- In a powered prosthetic elbow the cables run through the middle of the drive. This part keeps them off the motor's hollow shaft, which spins round them at up to 2,250 rpm.
- All positions lie along the elbow's axis, from the inner end of the slow output shaft, positive toward the motor.
- Output shaft: bore 6.1 mm, from -22.3 to 0. The part is carried here and turns with it.
- Motor shaft: bore 7 mm, from 0.7 to 35.2.
- A fixed cable guide begins at 35.7; nothing may touch it.
- Cable bundle: 3.3 mm thick. It twists up to 65° each way as the elbow bends.
- No load but the cables' own. Some grease.
- 150 a year.

The two bores leave a narrow choice. The outside has to enter 6.1 mm with a film of adhesive and stay clear of a spinning 7 mm bore. At 6 mm it does both, with 0.5 mm of air all round in the motor shaft.

Inside, the bundle needs room to twist, so the wall should be thin. A 0.4 mm wall leaves 5.2 mm for a 3.3 mm bundle. Stainless tube is stiff at that wall and needs only cutting, deburring and passivating.

The length is 46 mm. Of this, 11.3 mm is bonded in the output shaft, which is nearly two diameters and holds the free end firmly. The other 34.7 mm covers the spinning bore to within 0.5 mm of its end and stops 1 mm short of the fixed guide.

The adhesive doesn't line the tube up. Its film leaves 0.1 mm of play over 11.3 mm, which lets the free end lean by 0.36 mm and takes most of the 0.5 mm of air. So a jig must hold the tube in line with the output shaft until the adhesive has set.

CAD program (build123d, mm):

```python
"""Cable tube. Z runs along the elbow's axis toward the motor; the inner end of the output shaft lies at z = -10.7."""

import math
from collections import namedtuple
from build123d import *

X = Vector(1, 0, 0)
Z = Vector(0, 0, 1)
CUT = Mode.SUBTRACT
PITCH = {2: 0.4, 2.5: 0.45, 3: 0.5, 4: 0.7}


def polar(r, degrees):
    return r * math.cos(math.radians(degrees)), r * math.sin(math.radians(degrees))


def circle_of(d, count, first=0):
    return [polar(d / 2, first + 360 * k / count) for k in range(count)]


def at(origin, z=Z, x=None):
    return Location(Plane(origin=origin, x_dir=x, z_dir=z))


Turned = namedtuple("Turned", "outside inside", defaults=((),))
TUBE_Z = (-22, 24)


def outline(points, plane=Plane.XY):
    """A flat face through corners (u, v) or (u, v, radius)."""
    corners, edges, ends = [Vector(p[0], p[1]) for p in points], [], []
    for k, p in enumerate(points):
        here = corners[k]
        if len(p) < 3:
            ends.append((here, here))
            continue
        a, b = (corners[k - 1] - here).normalized(), (corners[(k + 1) % len(points)] - here).normalized()
        half = math.acos(a.dot(b)) / 2
        ends.append((here + a * (p[2] / math.tan(half)), here + b * (p[2] / math.tan(half))))
        edges.append(Edge.make_three_point_arc(ends[-1][0], here + (a + b).normalized() * (p[2] / math.sin(half) - p[2]), ends[-1][1]))
    edges += [Edge.make_line(ends[k - 1][1], ends[k][0]) for k in range(len(points)) if (ends[k - 1][1] - ends[k][0]).length > 1e-6]
    return plane * Face(Wire(edges))


def prism(points, plane, start, end):
    """The outline drawn out along the plane's normal."""
    return Solid.extrude(outline(points, plane.offset(start)), plane.z_dir * (end - start))


def hexagon(flats):
    return circle_of(flats / math.cos(math.pi / 6), 6)


def chamfered(side, inward):
    """One side of a turned piece as (radius, z), its chamfers drawn out."""
    line = [Vector(p[0] / 2, p[1]) for p in side]
    line = [line[0] + X * inward, *line, line[-1] + X * inward]
    return [(q.X, q.Y) for k, p in enumerate(side, 1) for q in ([line[k] + (line[j] - line[k]).normalized() * p[2] for j in (k - 1, k + 1)] if len(p) > 2 else [line[k]])]


def half_section(piece):
    outside = chamfered(piece.outside, -1)
    inside = chamfered(piece.inside, 1) if piece.inside else [(0, outside[0][1]), (0, outside[-1][1])]
    return outline(outside + inside[::-1], Plane.XZ)


def drill(holes, spot=0):
    """Cuts the holes into the piece that is being built; spot: the height of a spot face over countersinks."""
    for h in holes:
        side = [(h.sink / 2, -spot), (h.sink / 2, 0), (h.d / 2, (h.sink - h.d) / 2)][not spot:] if h.sink else [(h.d / 2, 0)]
        side.append((h.d / 2, h.depth))
        point = 0.3 * h.d if h.kind == "drill" and not h.through else 0
        if h.kind == "tap" and not h.through:
            side += [((h.d - PITCH[h.d]) / 2, h.depth + more * PITCH[h.d]) for more in (0, 1.6)]
        add(at(h.at, h.along) * Solid.revolve(outline([(0, side[0][1]), *side, (0, side[-1][1] + point)], Plane.XZ), 360, Axis.Z), mode=CUT)


def lathe(piece, holes=(), hex_bore=0):
    with BuildPart() as part:
        revolve(half_section(piece), Axis.Z)
        if hex_bore:
            add(prism(hexagon(hex_bore), Plane.XY, piece.inside[0][1], piece.inside[1][1]), mode=CUT)
        drill(holes)
    return part.part


def ring(bore, d, z0, z1):
    return lathe(Turned([(d, z0), (d, z1)], [(bore, z0), (bore, z1)] if bore else ()))


result = ring(5.2, 6, *TUBE_Z)
```
